Design the piece that fixes the rear right landing leg of a 77 kg spray drone under its frame.

Datum: the point where the leg's axis meets the flat underside of the rear beam.

- The leg leaves that face 36° aft and 9.3° outboard of square.
- The beam ends 6 mm outboard of the datum. From there the side rail's underside carries the face on, flush, to 26 mm.
- The leg is a 28 mm tube with a 1.5 mm wall. It begins 32 mm down the axis and has a cross hole for an M5 x 45 screw at 54 mm, driven from outboard.
- Two M6 screws come down through the beam, 12 mm inboard of the datum, one 1 mm forward and one 21 mm aft. They reach 10 mm in.
- Worst landing: 755 N upward at the foot, 58 mm outboard and 23 mm aft of the datum.
- Mud, rain and spray liquid.
- 200 a year; the leg must be replaceable.

The seat is skewed to the leg in two directions, so it is easiest to cut it across a straight bar. I start from a 44 mm square profile in 6061-T6 with its corners taken off by 8 mm, and mill both ends.

The bore is 28.3 mm and runs from the mouth, 78 mm down the axis, to 32 mm. It grips 46 mm of tube and its floor stops the tube's end. The wall is nearly 8 mm thick. The last 12 mm is milled down to 38 mm round.

The M5 screw passes the outboard wall freely and threads into the other, so no nut is needed and one screw frees the leg from the socket.

In the worst landing the socket pries about its outer edge, some 22 mm from the axis: 755 x (58 - 22) / 34 = 0.8 kN on the two M6 screws together, which is light for them. Their threads are 12 mm deep.

The model, in FreeCAD:

```python
"""Rear right leg socket."""

import math
import FreeCAD as App
import Part
from FreeCAD import Vector

PITCH = {3: 0.5, 4: 0.7, 5: 0.8, 6: 1, 8: 1.25}  # ISO 261, coarse
CLEARANCE = {3: 3.4, 4: 4.5, 5: 5.5, 6: 6.6, 8: 9}  # ISO 273, medium
FRAME_SLOPE, FRAME_Y, FRAME_Z = 13, 12, 477
FRAME = App.Placement(Vector(0, FRAME_Y, FRAME_Z), App.Rotation(Vector(1, 0, 0), -FRAME_SLOPE))
RAIL_H = 70
ROOT_Y = 261  # from the middle to the end beams and the arm roots
SOCKET_BOLTS = [(142, y) for y in (-11, 11)]  # leg sockets, under the beams
LEG_D = 28
GEAR_X, GEAR_LEAN, FOOT_Z, SKID_Z, SEAM_Y = 154, 9.3, 20, 137, -32
LEGS = {-1: (-258, 29.3), 1: (251, 23)}  # top, rake
SOCKET_W, SOCKET_CHAMFER, SOCKET_L, SOCKET_NOSE, LEG_FROM, LEG_BOLT = 44, 8, 78, (38, 12), 32, 54


def tan(degrees):
    return math.tan(math.radians(degrees))


def point(frame, *at):
    """A point of that frame, in the frame's parent."""
    return frame.multVec(Vector(*at))


def way(frame, *direction):
    """A direction of that frame, in the frame's parent."""
    return frame.Rotation.multVec(Vector(*direction)).normalize()


def axes(origin, x_dir, z_dir):
    return App.Placement(origin, App.Rotation(x_dir, z_dir.cross(x_dir), z_dir, "ZXY"))


def holes(shape, bores):
    """Cuts these holes into the shape. A blind thread has its core drilled three pitches deeper."""
    for at, along, d, depth, kind in bores:
        shape = shape.cut(Part.makeCylinder(d / 2, depth, at, along))
        if kind == "tap":
            shape = shape.cut(Part.makeCylinder((d - PITCH[d]) / 2, 3 * PITCH[d], at + along * depth, along))
    return shape


def rod(at, along, d, length):
    return Part.makeCylinder(d / 2, length, at, along)


ABOVE = Vector(0, 0, 1)
BELOW = Vector(0, 0, -1)


def on_gear(side, y, z):
    """The point of that side's plane."""
    depth = -point(FRAME.inverse(), 0, y, z).z - RAIL_H / 2
    return Vector(side * (GEAR_X + depth * tan(GEAR_LEAN)), y, z)


def gear_frame(side):
    """At the skid's seam: x aft along the skid, y up in the gear's plane."""
    seam = on_gear(side, SEAM_Y, SKID_Z)
    aft, up = on_gear(side, SEAM_Y + 1, SKID_Z) - seam, on_gear(side, SEAM_Y, SKID_Z + 1) - seam
    return axes(seam, aft, aft.cross(up))


def leg_corners(end, side=1):
    """Under the frame, knee."""
    leg_top, rake = LEGS[end]
    top = point(FRAME, 0, leg_top, -RAIL_H / 2)
    spots = [(top.y, top.z), (top.y + end * (top.z - FOOT_Z) * tan(rake), FOOT_Z)]
    return [on_gear(side, y, z) for y, z in spots]


def socket_frame(side, end):
    """Where a leg meets the frame: z up the leg, x outward."""
    top, knee = leg_corners(end, side)
    return axes(top, way(gear_frame(side), 0, 0, side), top - knee)


def socket_seat(side, end):
    """The upward normal of the frame's underside, in the socket's axes."""
    own = socket_frame(side, end).inverse() * FRAME
    return way(own, *ABOVE)


def socket_holes(side, end):
    own = socket_frame(side, end).inverse() * FRAME
    seat = [(point(own, side * x, end * ROOT_Y + y, -RAIL_H / 2), way(own, *BELOW), 6, 12, "tap") for x, y in SOCKET_BOLTS]
    return seat + [(Vector(0, 0, -SOCKET_L), ABOVE, LEG_D + 0.3, SOCKET_L - LEG_FROM, "pocket"),
                   (Vector(SOCKET_W / 2, 0, -LEG_BOLT), Vector(-1, 0, 0), CLEARANCE[5], SOCKET_W / 2, "drill"),
                   (Vector(0, 0, -LEG_BOLT), Vector(-1, 0, 0), 5, SOCKET_W / 2, "tap through")]


side = -1
end = 1

# Square section with chamfered corners
half = SOCKET_W / 2
flat = half - SOCKET_CHAMFER
corners = [(half, -flat), (half, flat), (flat, half), (-flat, half),
           (-half, flat), (-half, -flat), (-flat, -half), (flat, -half)]
points = [Vector(x, y, SOCKET_NOSE[1] - SOCKET_L) for x, y in corners]
section = Part.Face(Part.makePolygon(points + points[:1]))
socket = section.extrude(Vector(0, 0, 2 * SOCKET_L))
socket = socket.fuse(rod(Vector(0, 0, -SOCKET_L), ABOVE, *SOCKET_NOSE)).removeSplitter()

# Trim everything above the frame's underside
socket = socket.cut(Part.makeCylinder(2 * SOCKET_L, 2 * SOCKET_L, Vector(0, 0, 0), socket_seat(side, end)))
socket = holes(socket, socket_holes(side, end))

result = socket
Part.show(result)
```
